Design the mechanism of a 1 mg weigh cell: it guides the load straight down and passes 6.1 N to a coil as about 0.5 N. Datum: pan axis (0,0), underside z 0, y rearward, mm.

Load arm: M3 (±5.5,−43), z 48; its sleeve, 12 across, hangs at (0,0) down to z 32.5. Calibration carrier: M3 at x ±12, z 27, on a front face at y −50. Chassis: M4 from below, (±18,70), (0,61); overload stop 0.15 under (0,−43).

Coil, 27 across: axis (0,34), top z 24; its former hangs from z 29.5 by a 6 mm spigot. Magnet pot, 38 across: same axis, top z 23.5, M2.5 screws from above at (11.6,22.4), (−11.6,45.6). Lamp and photodiode, 4.7 across, face each other along x at y 62, z 31; a vane on the lever hangs between them, down to z 28. Thermistor, 1.6 across: enters the pot from the +x side at y 34, z 8.9. Board spacers: M3 (±12,71), z 39.

The cover leaves x ±31, y −54 to 78, z 56.

Loads sit up to 35 off-axis both ways, and corner error must be adjustable. Overload: 15 N. 5 to 40 °C. 3,000 a year.

One milligram in 620 g leaves no room for a joint that creeps, so load receiver, guides, link, lever and frame are one block of aluminium 7075-T6, 52 × 126 × 48 mm.

The lever's arms are 5 and 60 mm, so 6.1 N becomes 0.51 N at the coil. Upper and lower guides lie 42 mm apart. A load 35 mm behind the axis acts 66 mm behind the link and puts 6.1 × 66 / 42 = 9.6 N into each pair. Their webs are 0.12 mm thick and about 12 mm wide in all: 7 MPa, more with a sideways offset. The link's webs, 0.08 × 4 mm, see 15 / 0.32 = 47 MPa in overload.

The lever's tip swings between two lands, 0.3 mm either way. At the rear, two arms with set screws tilt the upper guides slightly, which trims the corner error.

After milling, the thin webs are spark- and wire-eroded, as a cutter would push them over. At an estimated 7 hours a block on the wire, 3,000 a year need several machines.

The part in CadQuery (millimetres):

```python
"""Flexure block."""

import cadquery as cq

UP, DOWN, REAR = (0, 0, 1), (0, 0, -1), (0, 1, 0)
PITCH = {2: 0.4, 2.5: 0.45, 3: 0.5, 4: 0.7, 6: 1}


def pair(x, *rest):
    return [(x, *rest), (-x, *rest)]


def level(places, z):
    return [(*p[:2], z) for p in places]


CELL_W = 52
CELL_H = 48
CELL_FRONT = -50
CELL_REAR = 76
RECEIVER_Y, COLUMN_Y, WINDOW_W, WINDOW_R = -36, 56, 40, 4.5
WEB, GUIDE_T, GUIDE_Z, GUIDE_Y, SLOT, CROSS_Y = 0.12, 4, (2, 44), (-33.5, 53.5), 3, (7.5, 14.5)  # a cross bar ties each pair of guides
LINK_Y, PIVOT_Y, COIL_Y = -31, -26, 34  # lever 5 : 60
LEVER_WEB, LINK_W, PIVOT_CUT, ROLL_Z = 0.08, 4, 3.5, sum(GUIDE_Z) / 2  # the link is narrow, and has a cross flexure where the receiver rolls
TONGUE_Z, LEVER_Z, LEVER_TOP, LEVER_END, LINK_FOOT = 31, 34, 39, 54, 12
TRAY_Z, TRAY_FLOOR, TRAY_END, TONGUE_TOP, LAND_TOP = 29.5, 33.5, 50.5, 29, 41.5  # the lever's far half is a sunken tray, so that its centre of mass is level with the pivot
HINGE_Z, LEVER_WINDOW, STOPS_Y, STOP_GAP = TONGUE_Z + SLOT / 2, (PIVOT_Y - 2.5, CROSS_Y[0]), 50, 0.3  # the lever's tip swings between two lands
GUIDE_TOP, SEAT_TOP, PASS_TOP, CRANK_Y = GUIDE_Z[1] + GUIDE_T / 2, TRAY_Z - SLOT, TRAY_Z - SLOT / 2, CROSS_Y[0] - 2
TRIM_NECK, TRIM_TAIL, TRIM_Z, TRIM_SCREWS = 61, 68, 43, pair(23, 72)
BAND = (CELL_W - WINDOW_W) / 2 + WINDOW_R  # what the windows leave at each side
MILLED_SLOTS = [(RECEIVER_Y, COLUMN_Y, GUIDE_T, BAND), (RECEIVER_Y, COLUMN_Y, LEVER_TOP, BAND), (PIVOT_Y + 1, CROSS_Y[0], TONGUE_Z, BAND), (PIVOT_Y + 2, CROSS_Y[0], TONGUE_TOP, BAND),
                (PIVOT_Y - 3.5, PIVOT_Y + 3.5, TONGUE_Z, PIVOT_CUT)]  # y0, y1, floor, depth from each side; the last narrows the pivot
LINK_SLOT = (RECEIVER_Y + 4, LINK_FOOT, LEVER_Z + 0.5, 8)  # narrows the link: y, z0, z1, width
WIRE_SLOTS = [[(RECEIVER_Y, LINK_FOOT), (LINK_Y - SLOT / 2, LINK_FOOT), (LINK_Y - SLOT / 2, LEVER_TOP + SLOT), (RECEIVER_Y, LEVER_TOP + SLOT)],
              [(LINK_Y + SLOT / 2, GUIDE_T + 1), (PIVOT_Y - SLOT / 2, GUIDE_T + 1), (PIVOT_Y - SLOT / 2, LEVER_Z), (LINK_Y + SLOT / 2, LEVER_Z)],
              [(CRANK_Y, LEVER_Z), (CROSS_Y[0], LEVER_Z), (CROSS_Y[0], TRAY_Z), (LEVER_END, TRAY_Z), (LEVER_END, LEVER_TOP), (STOPS_Y - 1, LEVER_TOP), (STOPS_Y - 1, LEVER_TOP + STOP_GAP),
               (LEVER_END + 1, LEVER_TOP + STOP_GAP), (COLUMN_Y, TRAY_FLOOR), (COLUMN_Y, TRAY_Z - STOP_GAP), (STOPS_Y, TRAY_Z - STOP_GAP), (STOPS_Y, SEAT_TOP), (CRANK_Y, SEAT_TOP)],
              *[[(CROSS_Y[0] - 1, z), (CROSS_Y[1] + 1, z), (CROSS_Y[1] + 1, z + SLOT), (CROSS_Y[0] - 1, z + SLOT)] for z in (GUIDE_T, LEVER_TOP)],
              [(TRIM_NECK, LEVER_TOP), (CELL_REAR + 1, LEVER_TOP), (CELL_REAR + 1, TRIM_Z), (TRIM_TAIL, TRIM_Z), (TRIM_TAIL, GUIDE_TOP), (TRIM_NECK, GUIDE_TOP)]]  # free link, lever, cross bars and trim arms
NOTCHES = [(y, z + s * (GUIDE_T + WEB) / 2, GUIDE_T) for y in GUIDE_Y for z in GUIDE_Z for s in (1, -1)] + [
    (y + s * (SLOT + LEVER_WEB) / 2, z, SLOT) for y, z in ((LINK_Y, HINGE_Z), (LINK_Y, LINK_FOOT + 3), (PIVOT_Y, HINGE_Z)) for s in (1, -1)]  # y, z, d
CROSS_NOTCHES, CROSS_END = pair((LINK_W + WEB) / 2, CELL_FRONT, ROLL_Z), LINK_Y + 2.5
TOP_WINDOWS = [(RECEIVER_Y, CROSS_Y[0], LEVER_TOP, CELL_H), (CROSS_Y[1], CELL_REAR + WINDOW_R, LAND_TOP, CELL_H),
               (*LEVER_WINDOW, TONGUE_TOP, LEVER_TOP), (CROSS_Y[1], TRAY_END, TRAY_FLOOR, LAND_TOP)]  # y0, y1, z0, z1; part guides and lever into halves
FOOT_WINDOWS = [(RECEIVER_Y, CROSS_Y[0], 0, GUIDE_T + SLOT), (CROSS_Y[1], COLUMN_Y, 0, GUIDE_T + SLOT)]
POT_D = 38
POT_H = 17.5
POT_TOP = SEAT_TOP - 3
POT_SEAT = 38.1
COIL_PASS = 28.5
SPIGOT_D = 6
COIL_D = 27
VANE_Y = 62
VANE_Z = 31
VANE_ROOM = 8
CAN_D = 4.7
VANE_SLOTS = [(TRAY_END - VANE_ROOM, VANE_Y + 7, TRAY_FLOOR), (LEVER_END + 0.5, VANE_Y + 7, VANE_Z - 4)]  # y0, y1, floor
PROBE_D = 1.6
PROBE_X = 2
PROBE_Z = 2.9
POT_SCREWS, LEAD_HOLE = [(11.6, -11.6), (-11.6, 11.6)], (0, COIL_Y - COIL_D / 2 + 0.6)
CELL_SCREWS = [*pair(18, 70), (0, 61)]
ARM_SCREWS = pair(5.5, -43)
CELL_BOARD_SCREWS = pair(12, 71)
CARRIER_SCREWS = pair(12, CELL_FRONT, 27)


class Holes:
    """Machined holes: kind is drill, ream or tap."""

    def __init__(self, kind, d, depth, at, along=DOWN, blind=False):
        self.kind, self.d, self.depth = kind, d, depth
        self.at, self.along, self.blind = at, along, blind


def bore(body, groups):
    for h in groups:
        for p in h.at:
            start = cq.Plane(origin=p, normal=h.along)
            body = body.cut(cq.Workplane(start).circle(h.d / 2).extrude(h.depth))
            if h.kind == "tap" and h.blind:
                pitch = PITCH[h.d]
                body = body.cut(cq.Workplane(start).circle((h.d - pitch) / 2).extrude(h.depth + 2 * pitch))
    return body


def window(y0, y1, z0, z1):
    return (
        cq.Workplane("XY", origin=(0, (y0 + y1) / 2, z0))
        .rect(WINDOW_W, y1 - y0)
        .extrude(z1 - z0)
        .edges("|Z")
        .fillet(WINDOW_R)
    )


POT_PLACES = [(x, COIL_Y + y) for x, y in POT_SCREWS]
PROBE = (PROBE_X, COIL_Y, POT_TOP - POT_H + PROBE_Z)
BLOCK_TOP_HOLES = [
    Holes("tap", 3, 7, level(ARM_SCREWS, CELL_H), blind=True),
    Holes("tap", 3, 8.5, level(CELL_BOARD_SCREWS, LAND_TOP), blind=True),
    Holes("tap", 3, CELL_H - TRIM_Z, level(TRIM_SCREWS, CELL_H)),
    Holes("drill", 5.5, TRAY_FLOOR - TRAY_Z, level([*POT_PLACES, LEAD_HOLE], TRAY_FLOOR)),
    Holes("drill", 2.9, SEAT_TOP - POT_TOP, level(POT_PLACES, SEAT_TOP))]
BLOCK_FOOT_HOLES = [Holes("tap", 4, 10, level(CELL_SCREWS, 0), UP, True),
                    Holes("ream", SPIGOT_D, TRAY_FLOOR - PASS_TOP, [(0, COIL_Y, PASS_TOP)], UP)]  # in line with the magnet's seat
BLOCK_JIG_HOLES = [Holes("tap", 3, 6, CARRIER_SCREWS, REAR, True), Holes("drill", 9, RECEIVER_Y - CELL_FRONT, [(0, CELL_FRONT, ROLL_Z)], REAR, True),
                   Holes("drill", PROBE_D + 0.6, (CELL_W - POT_D) / 2, [(CELL_W / 2, *PROBE[1:])], (-1, 0, 0)),
                   *[Holes("drill", CAN_D + 0.05, (CELL_W - VANE_ROOM) / 2, [(s * CELL_W / 2, VANE_Y, VANE_Z)], (-s, 0, 0)) for s in (1, -1)]]


def make_flexure_block():
    """Load receiver, four guides, link, lever, trim arms and fixed frame in one piece."""
    cell = cq.Workplane("XY", origin=(0, (CELL_FRONT + CELL_REAR) / 2, 0)).box(
        CELL_W, CELL_REAR - CELL_FRONT, CELL_H, centered=(True, True, False))
    for y0, y1, z0, z1 in TOP_WINDOWS + FOOT_WINDOWS:
        cell = cell.cut(window(y0, y1, z0, z1))
    cell = cell.cut(
        cq.Workplane("XY", origin=(0, (RECEIVER_Y + COLUMN_Y) / 2, GUIDE_TOP))
        .box(2 * CELL_W, COLUMN_Y - RECEIVER_Y, CELL_H - GUIDE_TOP, centered=(True, True, False)))
    for y0, y1, z in VANE_SLOTS:
        cell = cell.cut(
            cq.Workplane("XY", origin=(0, (y0 + y1) / 2, z))
            .slot2D(y1 - y0, VANE_ROOM, 90)
            .extrude(LAND_TOP - z))
    for d, top in ((POT_SEAT, POT_TOP), (COIL_PASS, PASS_TOP)):
        cell = cell.cut(cq.Workplane("XY", origin=(0, COIL_Y, 0)).circle(d / 2).extrude(top))
    cell = bore(cell, BLOCK_TOP_HOLES + BLOCK_FOOT_HOLES + BLOCK_JIG_HOLES)

    y, z0, z1, width = LINK_SLOT
    for side in (1, -1):
        cell = cell.cut(
            cq.Workplane("YZ", origin=(side * LINK_W / 2, y, (z0 + z1) / 2))
            .slot2D(z1 - z0, width, 90)
            .extrude(side * CELL_W))
        for y0, y1, floor, depth in MILLED_SLOTS:
            cell = cell.cut(
                cq.Workplane("YZ", origin=(side * CELL_W / 2, (y0 + y1) / 2, floor + SLOT / 2))
                .slot2D(y1 - y0, SLOT)
                .extrude(-side * depth))
    cell = bore(cell, [Holes("drill", LINK_W, CROSS_END - CELL_FRONT, CROSS_NOTCHES, REAR)])

    wire_cut = cq.Sketch()
    for slot in WIRE_SLOTS:
        wire_cut = wire_cut.polygon([*slot, slot[0]])
    for y, z, d in NOTCHES:
        wire_cut = wire_cut.push([(y, z)]).circle(d / 2).reset()
    wire_cut = wire_cut.clean()
    return cell.cut(
        cq.Workplane("YZ", origin=(-CELL_W, 0, 0)).placeSketch(wire_cut).extrude(2 * CELL_W))


result = make_flexure_block()
```
